A small arm on a robot carriage tows a cable chain beside the track. This is its short upright, between the foot plate and the crossbar; 40 a year.

Heights are from the foot plate's top, and x runs inward from the plate's outer edge.
- The plate is 116 mm wide along the track. Its screw heads start at x = 65.
- The crossbar is 100 mm wide along the track, and its long edges are rounded to 9 mm. Its underside is 59 mm up and its inner end is at x = 55. It runs outward.
- The chain pulls along the track, 370 mm outboard of the post and 200 mm up. In a crash at the track's end that pull reaches about 1.5 kN.

Both joints are welded.

The chain pulls far to one side, so this post is twisted more than it is bent: 1.5 kN × 0.37 m = 555 N m of twist against 300 N m of bending. That asks for a closed section. We saw 59 mm from 100 × 50 × 6 mm box tube in S235.

The twist gives 555,000 / (2 × 44 × 94 × 6) = 11 MPa of shear, and bending along the 100 mm side about 8 MPa. Both are small.

The long side lies along the track, so it matches the crossbar's width and both welds run straight. The post's two 50 mm walls stand under the crossbar's rounded edges, though. The gap there opens from 0.5 mm at the wall's inside to 9 mm at its outside, and the weld must fill it. The 50 mm side fits between the plate's edge and the screw heads, with about 5 mm for the outer weld and 10 mm for a key on the screws.

The model, in build123d:

```python
"""Tow post. z = 0 is the foot plate's top. x = 0 is the tube's middle, 30 inward from the plate's outer edge; y runs along the track."""

import math
from types import SimpleNamespace as Sizes
from build123d import *

def polar(r, angle):
    return (r * math.cos(math.radians(angle)), r * math.sin(math.radians(angle)))


def grid(us, vs):
    return [(u, v) for u in us for v in vs]


def both(size):
    return (-size, size)


CENTRE = [(0, 0)]
DECK_Z = 350
TOW = Sizes(y=450, w=100, h=50, wall=6, r=9, x0=225, x1=477, bar_z=421, foot=(115, 116, 12), holes=grid((183, 207), both(38)))
CHAIN = Sizes(x=620, w=185, h=104, r=250, lid=15, low=9, moving=690, bend=3310, fixed=3230, ends=90, cheek=16, comb=26)
CHAIN_TOP = CHAIN.low + 2 * CHAIN.r + CHAIN.h
FOOTED = (Align.CENTER, Align.CENTER, Align.MIN)
ADD = Mode.ADD
CUT = Mode.SUBTRACT


def point(axis, level, u=0.0, v=0.0):
    return Vector({"X": (level, u, v), "Y": (u, level, v), "Z": (u, v, level)}[axis])


def facing(axis, level, u=0.0, v=0.0, way=1, turn=0.0):
    """The place whose z points along the axis (or against it), and whose x is turned from u toward v."""
    return Plane(point(axis, level, u, v), x_dir=point(axis, 0, *polar(1, turn)), z_dir=point(axis, way)).location


def places(axis, level, spots, way=1, frame=Location()):
    return [frame * facing(axis, level, u, v, way) for u, v in spots]


def barrel(axis, d, a, b, at=CENTRE, mode=ADD):
    with Locations(*places(axis, min(a, b), at)):
        Cylinder(d / 2, abs(b - a), align=FOOTED, mode=mode)


def bore(axis, d, a, b, at=CENTRE):
    barrel(axis, d, a, b, at, CUT)


def prism(axis, outline, a, b, mode=ADD, taper=0.0):
    """Extrudes an outline from level a to level b."""
    plane = {"X": Plane.YZ.offset(a), "Y": Plane.XZ.offset(-a), "Z": Plane.XY.offset(a)}[axis]
    extrude(outline.moved(plane.location), amount=abs(b - a), dir=point(axis, b - a), taper=taper, mode=mode)


def hollow(w, h, wall, r):
    with BuildSketch() as sketch:
        RectangleRounded(w, h, r)
        RectangleRounded(w - 2 * wall, h - 2 * wall, r - wall, mode=CUT)
    return sketch.sketch


def plate(axis, outline, a, b, holes=()):
    """A flat piece with through holes, given as (diameter, spots)."""
    with BuildPart() as part:
        prism(axis, outline, a, b)
        for d, spots in holes:
            bore(axis, d, a, b, spots)
    return part.part


TOW_POST_Z = DECK_Z + TOW.foot[2]
TOW_TUBES = {"post": TOW.bar_z - TOW_POST_Z, "bar": TOW.x1 - TOW.x0, "upright": CHAIN_TOP - TOW.bar_z - TOW.h}
name = "post"

result = plate("Z", hollow(TOW.h, TOW.w, TOW.wall, TOW.r), 0, TOW_TUBES[name])
```
